The belt that rolls a robot's forearm runs in an open case at the back of the elbow. Design its cover, which also holds the tube that guides the torch cable.

Zero is the large pulley's axis, on the case's machined rim; x points to the motor. The rim is 12 wide, and its outline wraps circles of radius 72 at (0, 0) and 27 at (150, ±23). M4 threads, 10 deep: (−66, 0), (−20, ±63), (75, ±54), (165, ±38). The large pulley's screws stand 8 out of the rim. The motor pulley's end screw, at (123.5, 0), stands 14.3 out.

The guide tube is on the zero axis. It has a 53.96 spigot, 6 long, and a flange 73 across with four 3.4 holes on a 63 circle, which must sit 20 out from the rim. The feeder's nose ends 81 out. IP54, spatter outside. 1,500 a year.

This is a shallow open shell with no undercut, wanted 1,500 times a year, so a permanent mould pays and needs no sand core. It is gravity die-cast in A356 with 3° of draft, then faced, drilled, bored and tumbled.

The shell is 22 high with a 6 roof. The room inside is 16 deep, which clears the motor pulley's screw by 1.7. The rim is 11 wide, enough for the seven 4.5 holes, and lies flat on the case with liquid gasket for IP54. Sunk seats at 17 let M4 x 25 screws reach 8 into the case. But the seats are 16 across and run past the rim over the room, where they alone would leave only 1 of roof. That is too thin for a casting, whose skin may stray by half as much. So a solid boss 20 across stands in the room round each screw, from roof to rim, and keeps 3 of metal between seat and room.

Round the zero axis the roof is faced down to 20 for the tube's flange. That leaves 4 of metal, with a 54 bore for the spigot and four M3 threads right through.

The model, in CadQuery:

```python
"""Belt cover."""

import math
import cadquery as cq

STOCK = 3  # on cast faces that are machined
LEAD = 0.5  # lead-in chamfer
CLEAR = {3: 3.4, 4: 4.5, 5: 5.5, 6: 6.6, 8: 9, 10: 11, 12: 13.5, 16: 18}  # ISO 273, but for M16, which has 17.5 there
CASE_COVER = 22
GUIDE_SEAT = 20
CASE = [(0, 0, 72), (150, -23, 27), (150, 23, 27)]  # belt case: circles x, y, radius about the large pulley's axis
CASE_SCREWS = [(-66, 0), (-20, 63), (-20, -63), (75, 54), (75, -54), (165, 38), (165, -38)]
J4_BORE = 50
GUIDE_PCD = 63
RIM_W = 12
CASE_BOSS_D = 20  # a boss inside keeps a wall of 3 between each screw's seat and the room


def level(z):
    return cq.Workplane("XY", origin=(0, 0, z))


def polar(r, angle):
    return r * math.cos(math.radians(angle)), r * math.sin(math.radians(angle))


def hull(plane, circles, inset=0):
    """The outline of a band laid anticlockwise round circles (u, v, radius)."""
    circles = [(u, v, r - inset) for u, v, r in circles]
    normals = [
        math.degrees(math.atan2(b[1] - a[1], b[0] - a[0]) - math.acos((a[2] - b[2]) / math.dist(a[:2], b[:2])))
        for a, b in zip(circles, circles[1:] + circles[:1])
    ]
    sketch = plane
    for k, (u, v, r) in enumerate(circles):
        come, go = normals[k - 1], normals[k]
        swept = (go - come) % 360
        start, middle, end = [
            (u + x, v + y) for x, y in (polar(r, come + swept * part) for part in (0, 0.5, 1))
        ]
        sketch = sketch.lineTo(*start) if k else sketch.moveTo(*start)
        sketch = sketch.threePointArc(middle, end)
    return sketch.close()


def belt_cover_casting():
    cover = hull(level(-STOCK), CASE).extrude(CASE_COVER + STOCK, taper=3).faces(">Z").edges().fillet(8)
    room = (
        hull(level(-STOCK), CASE, RIM_W - 1)
        .extrude(CASE_COVER + STOCK - 6, taper=3)
        .faces(">Z").edges().fillet(3)
    )
    bosses = (
        level(-STOCK).pushPoints(CASE_SCREWS)
        .circle(CASE_BOSS_D / 2)
        .extrude(CASE_COVER + STOCK, taper=-3)
    )
    return cover.cut(room.cut(bosses))


land = cq.Workplane("XY", origin=(52, 0, -2 * STOCK)).box(256, 150, 2 * STOCK, centered=(True, True, False))
screw_holes = level(0).pushPoints(CASE_SCREWS).circle(CLEAR[4] / 2).extrude(CASE_COVER)
screw_seats = level(CASE_COVER - 5).pushPoints(CASE_SCREWS).circle(8).extrude(6)
guide_face = level(GUIDE_SEAT).circle(38).extrude(STOCK + 1)

bore_r = (J4_BORE + 4) / 2
guide_bore = (
    cq.Workplane("XZ", origin=(0, 0, GUIDE_SEAT))
    .polyline([(0, -5), (bore_r, -5), (bore_r, -LEAD), (bore_r + LEAD, 0), (0, 0)])
    .close()
    .revolve(360, (0, 0, 0), (0, 1, 0))
)
guide_taps = (
    level(CASE_COVER - 6)
    .polarArray(GUIDE_PCD / 2, 45, 360, 4)
    .circle(1.5)
    .extrude(GUIDE_SEAT - CASE_COVER + 6)
)

result = (
    belt_cover_casting()
    .cut(land)
    .cut(screw_holes)
    .cut(screw_seats)
    .cut(guide_face)
    .cut(guide_bore)
    .cut(guide_taps)
)
```
